A pool robot's brush turns in a bearing at each end. This bracket carries the left one under the chassis. Datum: the brush's axis, and the outer face of the chassis's upright wheel plate; depths are measured inward from that face.

- Bush to be held: 18 mm outside, 15 long with its flange; flange 24 x 1 mm, its seat facing inward at depth 15.5.
- Wheel plate: 2.7 mm thick at the slot's top, 2.5 mm at the axis and 2.3 mm at 22 mm below it, as its inner face has draft. Its slot is 26.4 mm wide at the top and 27.3 mm at 22 mm below the axis, round at the top about the axis and open below. Nothing may stand out beyond the plate.
- Chassis floor: its underside lies 18.9 mm below the axis and starts 43 mm behind it. Two bosses for 3.5 mm screws at depth 11, 56.7 and 72.7 mm behind the axis.
- The brush's head, radius 25, turns from depth 17 inward.
- The pool floor is 38.9 mm below the axis; keep 12 mm clear.
- Load on the bush: 160 N, forward and up.
- The brush comes out downward. 60,000 a year, under water.

The brush has to drop out with its bearings, yet its gear needs a true centre. So the bracket slides up into the slot, which locates it, and two screws from below hold it there.

A plate 2 mm thick with a 13 mm radius fills the slot with 0.2 mm of play. It takes the 160 N forward and up: over 26 x 1.8 mm, the depth in which it meets the wheel plate, that is about 3.4 MPa. A boss of 24 mm reaches inward to the flange's seat, with an 18 mm bore into which the bush is pressed.

A foot 3 mm thick runs back under the chassis floor to both screws. It ends at depth 16.5, half a millimetre short of the brush's head, and stays 17 mm above the pool floor. Between boss and foot stands a web 2.5 mm thick, which stiffens the stretch ahead of the chassis floor, where nothing else supports it.

I mould it in acetal, which takes up little water, so the bush's seat keeps its size. Moulding alone won't hold that seat to H7, though, which is 18.000 to 18.018 mm. So I have the bore moulded at about 17.7 mm, which leaves some 0.15 mm a side for the reamer, and reamed to H7 before the bush is pressed in. The program draws the finished bore, at 18 mm; the mould's core pin is made for the smaller bore, with about 2% added for acetal's shrinkage.

CAD program (CadQuery, mm):

```python
"""Left holder, drawn in its place on the robot.

x runs outward from the robot's middle; the wheel plate's outer face lies at x = 157.
y runs to the rear and z up from the pool floor; the brush's axis lies at y = -12.7, z = 38.9.
"""

import math
import cadquery as cq

DRAFT = 1
CLEAR_M = 3.9
AXLE_Y = 8
AXLE_Z = 72
MODULE = 2
RING_TEETH = 55
GEAR_TEETH = 16
MESH = MODULE * (RING_TEETH - GEAR_TEETH) / 2
BRUSH_ANGLE = -32
BRUSH_Y = AXLE_Y + MESH * math.sin(math.radians(BRUSH_ANGLE))
BRUSH_Z = AXLE_Z - MESH * math.cos(math.radians(BRUSH_ANGLE))
BUSH_SEAT_D = 18
BUSH_FLANGE_D = 24
HOLDER_X, HOLDER_R, HOLDER_FOOT, HOLDER_SCREW_X, HOLDER_SCREW_Y = 141.5, 13, 3, 146, (44, 60)
FLOOR_Z = 20
SIDE_X = 157
PLATE_T = 3
TUNNEL_R = 43


def lean(height, angle=DRAFT):
    return abs(height) * math.tan(math.radians(angle))


inner, foot = SIDE_X - PLATE_T + 0.3, FLOOR_Z - HOLDER_FOOT
reach, back = HOLDER_SCREW_Y[1] + 6, BRUSH_Y + TUNNEL_R - 0.5

holder_slot = [
    (BRUSH_Y - HOLDER_R - 0.6, 5),
    (BRUSH_Y + HOLDER_R + 0.6, 5),
    (BRUSH_Y + HOLDER_R, BRUSH_Z + HOLDER_R),
    (BRUSH_Y - HOLDER_R, BRUSH_Z + HOLDER_R),
]
web = [
    (BRUSH_Y - 9, BRUSH_Z - 4),
    (BRUSH_Y - 4, foot),
    (back, foot),
    (back, BRUSH_Z - 8),
    (BRUSH_Y + 6, BRUSH_Z + 9),
]

# Plate that fills the slot, cut off level with the foot
above_foot = cq.Workplane("YZ", origin=(150, -20, (foot + 70) / 2)).rect(80, 70 - foot).extrude(10)
holder = (
    cq.Workplane("YZ", origin=(inner, 0, 0))
    .polyline(holder_slot)
    .close()
    .extrude(2)
    .edges("|X")
    .edges(">Z")
    .fillet(HOLDER_R - 0.5)
    .intersect(above_foot)
)

# Bush boss, narrowing inward, and the web
boss_length = inner + 0.1 - HOLDER_X
boss = cq.Solid.makeCone(
    BUSH_FLANGE_D / 2,
    BUSH_FLANGE_D / 2 - lean(boss_length),
    boss_length,
    cq.Vector(inner + 0.1, BRUSH_Y, BRUSH_Z),
    cq.Vector(-1, 0, 0),
)
holder = holder.union(cq.Workplane(obj=boss)).union(
    cq.Workplane("YZ", origin=(inner - 2.5, 0, 0)).polyline(web).close().extrude(2.5)
)

# Drafted foot
foot_length = inner - (HOLDER_X - 1)
inset = lean(foot_length, 0.55)
foot_w, foot_h = reach - BRUSH_Y, FLOOR_Z - foot
holder = holder.union(
    cq.Workplane("YZ", origin=(inner, (BRUSH_Y + reach) / 2, (foot + FLOOR_Z) / 2))
    .rect(foot_w, foot_h)
    .workplane(offset=-foot_length)
    .rect(foot_w - 2 * inset, foot_h - 2 * inset)
    .loft(ruled=True)
)

# H7 seat of the bush, drawn as reamed; moulded at about 17.7
holder = holder.cut(
    cq.Workplane("YZ", origin=(HOLDER_X - 1, BRUSH_Y, BRUSH_Z))
    .circle(BUSH_SEAT_D / 2)
    .extrude(SIDE_X + 1 - (HOLDER_X - 1))
)

# Screw holes
holder = holder.cut(
    cq.Workplane("XY", origin=(0, 0, foot - 1))
    .pushPoints([(HOLDER_SCREW_X, y) for y in HOLDER_SCREW_Y])
    .circle(CLEAR_M / 2)
    .extrude(HOLDER_FOOT + 2)
)

result = holder
```
